A short shaft carries the drive of a robot's last axis into its oil-filled wrist. Positions are along the shaft, from the wrist centre.

- A mitre gear, 14 mm bore, 5 mm key, from 22 to 40 mm, with a 1 mm shim behind it.
- Two 6902 bearings (15 by 28 by 7 mm), at 41 to 48 and 69 to 76 mm.
- A lip seal for a 20 mm shaft between them, at 58 to 62 mm. Oil is on the gear's side.
- Two 1 mm shims, then a belt pulley, 14 mm bore, 5 mm key, from 78 to 96 mm.

The shaft passes about 2 N m at up to 6000 rpm, both ways. The shim behind the gear sets its mesh, the other two space the pulley, and the one next to each bearing must bear on its inner ring. The seal goes on over the shaft's end and must not be cut. Quantity: 120 a year.

Torque hardly matters: 2 N m gives less than 10 MPa even at a keyseat. What wears is the seal's track, which runs at 6.3 m/s. I therefore take 42CrMo4, which hardens well by induction, and plunge grind the track afterwards.

The 20 mm collar between the bearings does two jobs. It is the seal's track, and its ends are the shoulders that keep the inner rings 21 mm apart. Both ends taper at 20° down to 17.7 mm, so the lip slides on unharmed.

The 15 mm seats stop 0.5 mm short of the bearings' outer faces. Without this, a shim could rest on the shaft's step and leave the ring loose. Beyond them the shaft is 13.96 mm for gear and pulley, with a 12 mm long keyseat, 3 mm deep, under each.

Diameters only fall away from the collar, so the shaft is turned from both ends. The keyseats are milled in line, and the piece is blackened.

The part in build123d (millimetres):

```python
"""Cross shaft."""

import math
from build123d import *

def facing(way, x=0, y=0, z=0):
    """A face through x, y, z that looks along an axis; on upright faces its own y points up."""
    out, right = {"+Z": ((0, 0, 1), (1, 0, 0)), "-Z": ((0, 0, -1), (1, 0, 0)), "+X": ((1, 0, 0), (0, 1, 0)),
                  "-X": ((-1, 0, 0), (0, -1, 0)), "+Y": ((0, 1, 0), (-1, 0, 0)), "-Y": ((0, -1, 0), (1, 0, 0))}[way]
    return Plane((x, y, z), x_dir=right, z_dir=out)


def grid_of(xs, ys):
    return [(x, y) for x in xs for y in ys]


KEY = {14: (5, 2), 19: (6, 2.5), 22: (6, 2.5), 30: (4, 1.5)}  # by shaft: width, height over the shaft; to DIN 6885 except at 30, where that standard has an 8 x 7 key
FIT = 0.04
LEAD = 0.5  # lead-in chamfer
SEAL_RAMP = 20
HUB_X = 48
SHAFT_SEAL, SHAFT_SEAL_TIP = (20, 26, 4), 17.7  # lead-in to DIN 3760
TRUNNION_L = 28
TRUNNION_PILOT = 7
SHAFT_BEARING = (15, 28, 7)
MITRE_TOE = 22
SHAFT, SHAFT_COLLAR, SHAFT_END, SHAFT_KEY, SHAFT_KEYS = 14, SHAFT_SEAL[0], 97, 12, (33, 85)


def chamfered(profile):
    """A turned profile of (diameter, z) or (diameter, z, chamfer), as (radius, z) with its chamfers drawn."""
    corners, points = [Vector(p[0] / 2, p[1]) for p in profile], []
    for k, (corner, given) in enumerate(zip(corners, profile)):
        ways = [corners[k - 1] - corner, corners[(k + 1) % len(corners)] - corner]
        points += [corner + way.normalized() * given[2] for way in ways] if len(given) > 2 else [corner]
    return [(p.X, p.Y) for p in points]


def half_section(profile):
    """The face that a turned profile is revolved from, about z."""
    return Face(Wire.make_polygon([(r, 0, z) for r, z in chamfered(profile)]))


def ramp(d, tip):
    """The length of the taper that leads a lip seal onto its track."""
    return round((d - tip) / 2 / math.tan(math.radians(SEAL_RAMP)), 1)


SHAFT_SEATS = (HUB_X - TRUNNION_PILOT, HUB_X + TRUNNION_L - SHAFT_BEARING[2])
SHAFT_STEPS = (SHAFT_SEATS[0] + 0.5, HUB_X + TRUNNION_L - 0.5)  # short of the inner rings' faces, so that the shims bear on those
KEYSEAT = KEY[SHAFT][0] - KEY[SHAFT][1]


def cross_shaft_profile(stock=0):
    """The collar between the bearings is the seal's track, hardened and plunge ground."""
    track = SHAFT_COLLAR + 2 * stock
    return [(0, MITRE_TOE), (SHAFT - FIT, MITRE_TOE, LEAD), (SHAFT - FIT, SHAFT_STEPS[0]), (SHAFT_BEARING[0], SHAFT_STEPS[0], 0.2), (SHAFT_BEARING[0], HUB_X), (SHAFT_SEAL_TIP, HUB_X),
            (track, HUB_X + ramp(track, SHAFT_SEAL_TIP)), (track, SHAFT_SEATS[1] - ramp(track, SHAFT_SEAL_TIP)), (SHAFT_SEAL_TIP, SHAFT_SEATS[1]), (SHAFT_BEARING[0], SHAFT_SEATS[1]),
            (SHAFT_BEARING[0], SHAFT_STEPS[1], 0.2), (SHAFT - FIT, SHAFT_STEPS[1]), (SHAFT - FIT, SHAFT_END, LEAD), (0, SHAFT_END)]


with BuildPart() as shaft:
    revolve(half_section(cross_shaft_profile()), Axis.Z)
    with BuildSketch(facing("+X", SHAFT / 2)), Locations(*grid_of((0,), SHAFT_KEYS)):
        SlotOverall(SHAFT_KEY, KEY[SHAFT][0], rotation=90)
    extrude(amount=-KEYSEAT, mode=Mode.SUBTRACT)

result = shaft.part
```
